- A lever's heel pushes a damper's plunger down through this piece. The heel is flat, hardened steel and slides on it as the lever swings.
- Datum: the plunger's end face. The plunger is 9.95 mm thick, with a 6 mm hole 9 deep and a 7.4 mm countersunk mouth.
- At rest the heel's plane leans 10° one way and crosses the plunger's axis 4.0 mm above the datum. At the end of the stroke it leans 12° the other way.
- At full stroke a rubber seal lip is 0.85 mm below the datum, in a well 30 mm wide.
- Peak force 3 kN, at every pallet stop.
- Greased contact, some dust and moisture.
- 1,500 a year.

Contact pressure and wander settle the shape. A dome against a flat touches at a point, so its radius must be large. With a 30 mm radius, 3 kN gives about 2,050 MPa at the centre of the contact. A 15 mm radius would give about 3,250 MPa. I turn the piece from 420 stainless and harden it to 52 HRC.

A shallow dome lets the contact travel. At 12° it sits 30 × sin 12° = 6.2 mm off the axis, and the contact patch adds 0.8 mm. A head 15 mm across keeps it off the rim.

The crown is 3.5 mm high. With the heel leaning 10°, its plane then crosses the axis 0.5 mm higher, at the 4.0 mm asked for.

A 7 mm stud, ground to 6.035 mm, presses into the plunger. Its root has a 0.5 mm radius, which the hole's countersink clears.

The part in FreeCAD (millimetres):

```python
"""Thrust bolt."""

import math
import FreeCAD as App
import Part
from FreeCAD import Vector

ROOT_R = 0.5
DOME_R, THRUST_D, THRUST_H = 30, 15, 3.5  # the shallow dome spreads the braking force on the heel
THRUST_STUD_D = 6
THRUST_STUD = 7
THRUST_PRESS = 0.035
DOME_RIM = THRUST_H - DOME_R + math.sqrt(DOME_R**2 - THRUST_D**2 / 4)
THRUST_STUD_FIT = THRUST_STUD_D + THRUST_PRESS
THRUST_OUTSIDE = [(THRUST_STUD_FIT - 0.6, -THRUST_STUD), (THRUST_STUD_FIT, 0.8 - THRUST_STUD), (THRUST_STUD_FIT, 0), (THRUST_D, 0), (THRUST_D, DOME_RIM)]

top = Vector(0, 0, THRUST_H)
rim = Vector(THRUST_D / 2, 0, DOME_RIM)
half_angle = math.asin(THRUST_D / 2 / DOME_R) / 2
dome_mid = Vector(DOME_R * math.sin(half_angle), 0, THRUST_H - DOME_R + DOME_R * math.cos(half_angle))

outline = Part.makePolygon([top, Vector(0, 0, -THRUST_STUD)] + [Vector(d / 2, 0, z) for d, z in THRUST_OUTSIDE])
dome = Part.Arc(rim, dome_mid, top).toShape()
profile = Part.Face(Part.Wire(outline.Edges + [dome]))
bolt = profile.revolve(Vector(0, 0, 0), Vector(0, 0, 1), 360)

circles = [e for e in bolt.Edges if not e.Degenerated and isinstance(e.Curve, Part.Circle) and abs(e.Curve.Center.z) < 0.01]
root = min(circles, key=lambda e: e.Curve.Radius)
bolt = bolt.makeFillet(ROOT_R, [root])

result = bolt
Part.show(result)
```
